We need a small float that makes a pool robot lighter under water. It has to give at least 0.4 N of lift after its own weight, down to 4 m.

It sits in an open pocket in the side of the frame. From the pocket's floor as datum: the mouth is 27.2 mm up and measures 46 x 29 mm; the floor measures 45.5 x 28.5. A cover closes the space 41.5 mm above the floor. One block on the cover comes down to 36.5 mm, over the outer 2 mm of a short side, and may bear on the float. The float must stay put while the cover is off, and go in by hand without tools or glue. Pool water all round. 80,000 a year.

Lift comes from volume, so the block fills the pocket and stands 9.5 mm out of its mouth. It is closed-cell foam, blown in a shut mould, which gives a finished skin and leaves no offcuts.

It measures 46.9 x 29.9 mm at the outer face and tapers by 1° a side to 45.6 x 28.6 at the inner one. The taper leads it in and frees it from the mould. At the pocket's mouth it is about 0.6 mm too large each way, and that squeeze holds it.

Its length of 36.6 mm just brings it against the cover's block, which then keeps it in. The volume is 48.6 cm³: 0.48 N of lift, less 0.03 N of weight at 60 kg/m³, leaves 0.45 N. How much of that remains after long spells at 0.4 bar must be tested. The outer face has a shallow 18 mm recess.

The part in build123d (millimetres):

```python
"""Foam block."""

import math
from build123d import *

draft = 1
rail_z = (30.5, 64)
rail_wall = 2.5
bay_y = (7, 55)  # where the partitions at the pocket's two ends begin, each rail_wall thick
foam_l = 36.6


def slope(degrees):
    return math.tan(math.radians(degrees))


def outline(*points):
    """A face through the corners (x, y); a third number rounds that corner."""
    face = Face(Wire.make_polygon([p[:2] for p in points]))
    for x, y, r in (p for p in points if len(p) == 3 and p[2] > 0):
        face = face.fillet_2d(r, [face.vertices().sort_by_distance((x, y, 0))[0]])
    return face


def rect(w, l, r=0):
    return outline(*[(sx * w / 2, sy * l / 2, r) for sx, sy in ((1, 1), (-1, 1), (-1, -1), (1, -1))])


def between(*faces):
    return Solid.make_loft([f.outer_wire() for f in faces], ruled=True)


def slab(w, l, start, end, r=0, taper=0, at=(0, 0), plane=Plane.XY):
    """A block, w x l at start, that narrows by its taper toward end."""
    step = abs(end - start) * slope(taper)
    far = rect(w - 2 * step, l - 2 * step, r and max(r - step, 0.3))
    return between(plane * Pos(*at, start) * rect(w, l, r), plane * Pos(*at, end) * far)


def rod(d, start, end, taper=0, at=(0, 0), plane=Plane.XY):
    """A round pin, d across at start, that narrows by its taper toward end."""
    length = abs(end - start)
    base = Plane(plane.from_local_coords((*at, start)), x_dir=plane.x_dir, z_dir=plane.z_dir * (end - start))
    return Solid.make_cone(d / 2, d / 2 - length * slope(taper), length, base) if taper else Solid.make_cylinder(d / 2, length, base)


with BuildPart() as foam:
    add(slab(bay_y[1] - bay_y[0] - rail_wall + 1.4, rail_z[1] - rail_z[0] - 2 * rail_wall + 1.4, foam_l, 0, 4, draft))
    add(rod(18, foam_l, foam_l - 2, 10), mode=Mode.SUBTRACT)

result = foam.part
```
